This cover closes the bay of four AA cells in a toy robot's back, and a child mustn't open it without a tool. The datum is a pilot hole for a 2.6 mm tapping screw, on the middle line, and the seat round it. A recess in the seat, 5.3 mm across and 0.7 mm deep, has room for a washer that grips the thread and keeps the screw in the cover. The recess in the back that the cover lies in is 63.8 mm wide from 5.9 to 64.8 mm above the hole, with a 12.2 mm wide tongue reaching 6.1 mm below it. At its top, 14.8 mm either side of the middle, are two ledges with 5.2 mm wide pockets under them; their undersides lie 0.3 mm deeper than the seat. The cells stand upright side by side, their crowns 1.75 mm deeper than the seat, and weigh 23 g each. In a drop they press on the cover. The outside continues the curved back, about 4 mm above the seat at the screw, 11 mm near the top and 6 mm at the top edge. We need 100,000 a year.

One screw is enough if the far edge hooks in, so the door has two catches at the top and a screw at the tongue. The catches are 4 mm wide and reach 0.7 mm past the door's edge, under the ledges; the door hooks in there and swings shut.

It is moulded in ABS with a 1.6 mm wall that follows the back's curve. Two ribs run across inside, 23 and 49 mm above the screw. Their tips end 0.1 mm from the largest standard cell, so in a drop the cells meet the ribs almost at once, and not the thin wall. The screw goes through a boss 8.2 mm across that stands on the seat. Its head lies in a 5.2 mm well, where fingers can't grip it. There is also a 9.2 x 1.4 mm slot near the top on one side. The catches and ribs all draw along the door's depth.

CAD program (build123d, mm):

```python
"""Battery door. The brief's pilot hole is at x = 0, z = 249, and its seat at y = 43.3; z is up, and y points out of the back."""

import functools
import math
from build123d import *

def both(half):
    """An outline that is symmetric about a = 0, from its half with a >= 0."""
    return [*half, *[(-p[0], *p[1:]) for p in reversed(half) if p[0]]]


def rect(a0, a1, b0, b1, r=0):
    return [(a0, b0, r), (a1, b0, r), (a1, b1, r), (a0, b1, r)]


DRAFT = 1.0
RIB_DRAFT = 0.6
SCREW_HOLE = 2.9
WELL = 5.2
CHEST_ROWS = [(207, [(41, 0), (39.5, 15), (34, 25), (22, 29.5), (0, 31)]),
              (211, [(47, 0), (45.5, 18), (40, 30), (25, 35.5), (0, 37)]),
              (221, [(48.6, 0, 230), (47.7, 19, 229), (42.7, 32.5, 223), (27, 40), (0, 42)]),
              (232, [(51.5, 0, 262), (50.5, 17, 259), (45.5, 33.5, 240), (29, 44), (0, 47)]),
              (235, [(49.5, 0, 265), (48, 15, 262), (42.5, 30, 243), (27, 40), (0, 43.5)]),
              (264, [(50.5, 0, 278), (49, 15, 276), (44, 30, 270), (31, 41.5, 266), (0, 46)]),
              (292, [(53.5, 0), (52, 15), (47.5, 29), (37, 39), (0, 44.5)]),
              (310, [(52.8, 0), (51.8, 14), (48.3, 26), (40, 34.5), (0, 40)]),
              (321, [(49, 0), (48.4, 12), (45.6, 22), (39, 28.5), (0, 32.5)]),
              (326, [(43, 0), (42.5, 10), (40.5, 19), (35, 23.5), (0, 26)])]
BACK_ROWS = [(207, [(41, 0), (40, 13), (37, 23), (24, 28.5), (0, 29.5)]),
             (211, [(47, 0), (46, 15), (42, 27), (25, 32), (0, 33)]),
             (221, [(48.6, 0, 230), (47.5, 18, 228), (43, 32, 222), (23, 37), (0, 39.5)]),
             (250, [(51.5, 0, 262), (50.3, 18, 261), (45.5, 33, 254), (31, 43.3), (0, 47.5)]),
             (256, [(49.5, 0, 265), (48.3, 18, 265), (44.5, 33.5, 260), (32, 44.7), (0, 48.7)]),
             (275, [(50.5, 0, 278), (49, 18, 278), (44.5, 34.5, 277), (32.5, 47.3), (0, 51.6)]),
             (292, [(53.5, 0), (52, 18), (47.5, 35), (33, 49.5), (0, 53.6)]),
             (310, [(52.8, 0), (51.6, 17), (47.5, 33, 308), (33, 50, 307.5), (0, 54.4)]),
             (321, [(49, 0), (48.3, 13), (44.5, 26), (32, 36), (0, 39)]),
             (326, [(43, 0), (42.5, 10), (40, 20), (30, 26), (0, 28)])]
CELL_Y = 34.3
CELL_D = 14.3
DOOR = [(6, 243, 5.5), (6, 255), (31.8, 255, 1), (31.8, 313.7, 1)]
DOOR_WALL = 1.6
DOOR_SCREW = (0, 249)
DOOR_SEAT = 43.3
DOOR_CATCH_X = 14.8
DOOR_CATCH_Y = 43
cached = functools.cache
CUT = Mode.SUBTRACT


def tan(degrees):
    return math.tan(math.radians(degrees))


def spot(axis, a, b, h):
    """The point h along the axis; a and b are the other two coordinates, in the order x, y, z."""
    return Vector(*{"x": (h, a, b), "y": (a, h, b), "z": (a, b, h)}[axis])


def outline(axis, corners, h, grow=0):
    """A closed wire across the axis through corners (a, b) or (a, b, radius), moved outward by grow."""
    flat = [Vector(c[0], c[1]) for c in corners]
    turn = math.copysign(1, sum(p.cross(q).Z for p, q in zip(flat, flat[1:] + flat[:1])))
    runs = []
    for k, p in enumerate(flat):
        come, go = (p - flat[k - 1]).normalized(), (flat[(k + 1) % len(flat)] - p).normalized()
        p += Vector(come.Y + go.Y, -come.X - go.X) * (turn * grow / (1 + come.dot(go)))
        if len(corners[k]) > 2 and corners[k][2]:
            r = max(corners[k][2] + grow * math.copysign(1, turn * come.cross(go).Z), 0.1)
            half = math.acos(come.dot(go)) / 2
            runs.append([p - come * r * math.tan(half), p + (go - come).normalized() * r * (1 / math.cos(half) - 1), p + go * r * math.tan(half)])
        else:
            runs.append([p])
    runs = [[spot(axis, p.X, p.Y, h) for p in run] for run in runs]
    edges = []
    for run, after in zip(runs, runs[1:] + runs[:1]):
        edges += [Edge.make_three_point_arc(*run)] if len(run) > 1 else []
        edges.append(Edge.make_line(run[-1], after[0]))
    return Wire(edges)


def pad(axis, corners, h0, h1, draft=DRAFT, grow=0):
    """The outline extruded from h0 to h1; it narrows on the way by the draft, or widens if that is negative."""
    start = outline(axis, corners, h0, grow)
    if not draft:
        return Solid.extrude(Face(start), spot(axis, 0, 0, h1 - h0))
    return Solid.make_loft([start, outline(axis, corners, h1, grow - abs(h1 - h0) * tan(draft))], ruled=True)


def turned(axis, centre, profile):
    """The closed profile of corners (radius, h) revolved about a line along the axis; a middle point (radius, h, "arc") makes an arc."""
    points, edges = [spot(axis, centre[0], centre[1] - p[0], p[1]) if axis == "x" else spot(axis, centre[0] + p[0], centre[1], p[1]) for p in profile], []
    for k, p in enumerate(points):
        if len(profile[k]) > 2:
            edges.append(Edge.make_three_point_arc(points[k - 1], p, points[(k + 1) % len(points)]))
        elif len(profile[k - 1]) == 2:
            edges.append(Edge.make_line(points[k - 1], p))
    return Solid.revolve(Face(Wire(edges)), 360, Axis(spot(axis, *centre, 0), spot(axis, 0, 0, 1)))


def peg(axis, centre, h0, h1, d, draft=0, lead=0):
    """A round peg or hole, d across at h0, that narrows toward h1 by the draft and ends there in a lead-in chamfer."""
    r = d / 2 - abs(h1 - h0) * tan(draft)
    tip = [(r, h1 - math.copysign(abs(lead), h1 - h0)), (r - lead, h1)] if lead else [(r, h1)]
    return turned(axis, centre, [(0, h0), (d / 2, h0), *tip, (0, h1)])


def offset(net, grow):
    """The net of a skin moved outward along its normals. Its rims stay in the parting plane, and its end rows stay flat."""
    last, wide = len(net) - 1, len(net[0]) - 1
    moved = []
    for i, row in enumerate(net):
        moved.append([])
        for j, p in enumerate(row):
            normals = [(net[a + 1][b] - net[a][b + 1]).cross(net[a + 1][b + 1] - net[a][b]).normalized()
                       for a in (i - 1, i) for b in (j - 1, j) if 0 <= a < last and 0 <= b < wide]
            n = sum(normals, Vector())
            n = Vector(n.X, n.Y * (0 < j < wide), n.Z).normalized()
            way = n * (len(normals) / sum(n.dot(m) for m in normals))
            if i in (0, last):
                level, end = Vector(n.X, n.Y, 0), 1 if i else -1
                way = level * ((way.length - n.Z * end) / level.length**2) + Vector(0, 0, end)
            moved[-1].append(p + way * grow)
    return moved


def skin(rows, frame, grow=0, corners=(), creases=()):
    """Half of a sculpted body, standing on its parting plane. Each row is (s, points): s runs along the body, and each point is (across, height)
    or (across, height, its own s). frame gives the directions of across, height and s. The surface is smooth but for the columns
    in corners and the rows in creases; grow thickens it, and both ends take draft."""
    middle, half = (rows[0][0] + rows[-1][0]) / 2, (rows[-1][0] - rows[0][0]) / 2
    net = [[Vector(p[0], p[1], p[2] if len(p) > 2 else s) for p in points] for s, points in rows]
    net = offset(net, grow) if grow else net
    columns, bands = [0, *corners, len(net[0]) - 1], [0, *creases, len(net) - 1]
    guide = net[len(net) // 2]
    pace = [sum((guide[k + 1] - guide[k]).length ** 0.5 for k in range(j)) for j in range(len(guide))]

    def framed(p, s):
        return Vector(frame[0]) * p.X + Vector(frame[1]) * p.Y + Vector(frame[2]) * (p.Z - p.Y * tan(DRAFT) * (s - middle) / half)

    def leaving(row, k, way):
        """A row's tangent at the end k of a smooth stretch. At the rim it keeps leaning in, for draft."""
        near, far = [(row[k + way * n] - row[k + way * (n - 1)]) / (pace[k + way * n] - pace[k + way * (n - 1)]) for n in (1, 2)]
        if k in (0, len(row) - 1):
            rise = Vector(0, near.Y, 0)
            return rise + (near - rise) * (0.5 if (near - rise).length > rise.length * tan(3) else 1)
        return near + (near - far) * ((pace[k + way] - pace[k]) / (pace[k + 2 * way] - pace[k]))

    def curve(row, s, a, b):
        ways = [framed(leaving(row, a, 1), s), framed(leaving(row, b, -1), s)] if b - a > 1 else None
        return Edge.make_spline([framed(p, s) for p in row[a:b + 1]], ways, parameters=pace[a:b + 1], scale=False)

    wires = [Wire([curve(row, s, a, b) for a, b in zip(columns, columns[1:])]) for row, (s, _) in zip(net, rows)]
    faces = [f for a, b in zip(bands, bands[1:]) for f in Shell.make_loft(wires[a:b + 1]).faces()]
    closers = [Edge.make_line(framed(row[-1], middle), framed(row[0], middle)) for row in (net[0], net[-1])]
    rim = [e for f in faces for e in f.edges() if abs((e @ 0.5).dot(Vector(frame[1]))) < 1e-5]
    faces += [Face(Wire([*wires[0].edges(), closers[0]])), Face(Wire([*wires[-1].edges(), closers[1]])), Face(Wire([*rim, *closers]))]
    return Solid(Shell(faces)).fix()


def across_y(way):
    return (1, 0, 0), (0, way, 0), (0, 0, 1)


def hollow(room, *keep):
    """A shell's room, less the posts and ribs that stand in it."""
    for solid in keep:
        room = Compound(room.cut(solid).solids())
    return room


def rib(axis, corners, tip, way):
    """A rib that starts at tip and thickens toward the wall, which lies toward way."""
    return pad(axis, corners, tip, tip + way * 60, -RIB_DRAFT)


@cached
def trunk_skin(way, grow=0):
    rows = [(z, [(-p[0], *p[1:]) for p in half[:-1]] + half[::-1]) for z, half in (CHEST_ROWS if way < 0 else BACK_ROWS)]
    return skin(rows, across_y(way), grow, (3, 5) if way < 0 else (2, 3, 5, 6), (2, 3, 4, 7))


def door_cutter(grow=0, draft=RIB_DRAFT):
    return pad("y", both(DOOR), 38, 60, draft, grow)


def door_catches():
    top = DOOR[-1][1]
    side = [(47, top - 1.4), (DOOR_CATCH_Y - 2.6, top - 1.2), (DOOR_CATCH_Y - 2.6, top - 0.1), (DOOR_CATCH_Y - 0.7, top + 0.7), (DOOR_CATCH_Y - 0.1, top + 0.7), (DOOR_CATCH_Y - 0.1, top - 0.01), (47, top - 0.08)]
    return [pad("x", side, x - 3, x + 3, 0) & pad("y", rect(x - 2, x + 2, 300, 320), 39, 48.3, -DRAFT) for x in (DOOR_CATCH_X, -DOOR_CATCH_X)]


def door_slot():
    return pad("y", rect(-29, -20, 309.8, 311, 0.5), 40, 60, -RIB_DRAFT)


top = CELL_Y + CELL_D / 2 + 0.2
holders = [rib("y", rect(-28, 28, z - 0.6, z + 0.6), top, 1) for z in (272, 298)]  # they keep the cells down
with BuildPart() as door:
    add(trunk_skin(1) & door_cutter())
    add(hollow(trunk_skin(1, -DOOR_WALL), *holders, peg("y", DOOR_SCREW, DOOR_SEAT, 60, 8.2, -DRAFT)), mode=CUT)
    add(door_catches())
    add([peg("y", DOOR_SCREW, DOOR_SEAT + 1.6, 60, WELL, -DRAFT), peg("y", DOOR_SCREW, DOOR_SEAT - 1, 50, SCREW_HOLE), door_slot()], mode=CUT)

result = door.part
```
